- Guides one sprung drive wheel of a 70 kg indoor robot. The drive hangs on two vertical 12 mm posts, 100 apart fore and aft, which slide in this part and are screwed tight into the drive, 50 below this part's foot.
- Datum: the middle between the posts, on top of the 5 mm chassis plate.
- Each post runs in two ball bushings, 21 outside and 30 long, rated at 410 N each.
- The plate has M6 threads at ±14 and 8 mm dowels, standing 7 high, at ±29, all on the line of the posts.
- Stop rings, 24 across, sit on the posts 90 above the plate. They must land on this part after 15 of droop.
- Worst loads: 33 N m across the line of the posts, or 10 N m across together with 160 N fore and aft at the floor, 120 below the plate and 45 outboard of the posts.
- Room: 38 inboard of the posts and 21 outboard.
- 400 a year.

The stop rings settle the height: 90 less 15 of droop is 75 mm. With a bushing flush at each end, their middles lie 45 apart. The 33 N m then loads each bushing with 33,000 / (2 × 45) = 367 N. In the other case the lower bushing takes 80 × 180 / 45 = 320 N fore and aft and 111 N across. The push also twists the drive about the vertical, since it acts 45 outboard: 160 × 45 / 100 = 72 N across on each post. The posts bend more readily than the bushings give, so a post's two bushings don't share this evenly. Held stiffly in the drive, 65 below the lower bushing's middle, a post bends to an S whose middle lies about halfway, 32.5 below that bushing's middle. The lower bushing then takes 72 × (45 + 32.5) / 45 = 124 N. That makes 235 N across, and 397 N together. Both cases stay under 410 N, the second by only 3%.

I saw the block 132 mm long from 30 × 80 mm 6061-T6 flat bar and mill its foot until it is 75 high, which leaves 4.5 mm of wall beside the bushings. What matters is that both posts run parallel and square to the chassis. So the foot is milled and the two 21.03 mm bores and the two dowel holes are bored in one set-up: the foot is what sets the posts square. The bores run straight through, and the bushings are held with retaining compound.

The dowel holes are 8.05 mm and 9 deep, so the housing slips on and bottoms on the plate, not on the pins. Two long M6 screws pass through plain holes from above.

The part in FreeCAD (millimetres):

```python
"""Guide housing. Stands on the chassis; a drive's two posts slide in it."""

import FreeCAD as App
import Part
from FreeCAD import Vector

DOWEL_SLIP = 8.05
BLOCK_W = 132
GUIDE_Y = 50
BUSHING = (21, 30)
GUIDE_HOUSING, HOUSING_BOLT_Y, HOUSING_DOWEL_Y = (30, BLOCK_W, 75), 14, 29  # the bushings' middles lie 45 apart: 110 N each at rest, of 410 rated
BUSHING_SEAT = BUSHING[0] + 0.03  # F7, with retaining compound
CLEAR = {3: 3.4, 4: 4.5, 5: 5.5, 6: 6.6, 8: 9}
SIDES = (1, -1)

HOUSING_BOLTS, HOUSING_DOWELS = ([Vector(0, s * y, 0) for s in SIDES] for y in (HOUSING_BOLT_Y, HOUSING_DOWEL_Y))


def drill(shape, d, depth, places):
    for p in places:
        shape = shape.cut(Part.makeCylinder(d / 2, depth, p))
    return shape


def lead_in(shape, d, places):
    for p in places:
        shape = shape.cut(Part.makeCone(d / 2 + 0.5, d / 2 - 0.5, 1, p))
    return shape


DOWEL_DEPTH = 9

bores = [Vector(0, s * GUIDE_Y, 0) for s in SIDES]
part = Part.makeBox(*GUIDE_HOUSING, Vector(-GUIDE_HOUSING[0] / 2, -GUIDE_HOUSING[1] / 2, 0))
part = drill(part, BUSHING_SEAT, GUIDE_HOUSING[2], bores)
part = lead_in(part, BUSHING_SEAT, bores)
part = drill(part, CLEAR[6], GUIDE_HOUSING[2], HOUSING_BOLTS)
part = drill(part, DOWEL_SLIP, DOWEL_DEPTH, HOUSING_DOWELS)
part = lead_in(part, DOWEL_SLIP, HOUSING_DOWELS)

result = part
Part.show(result)
```
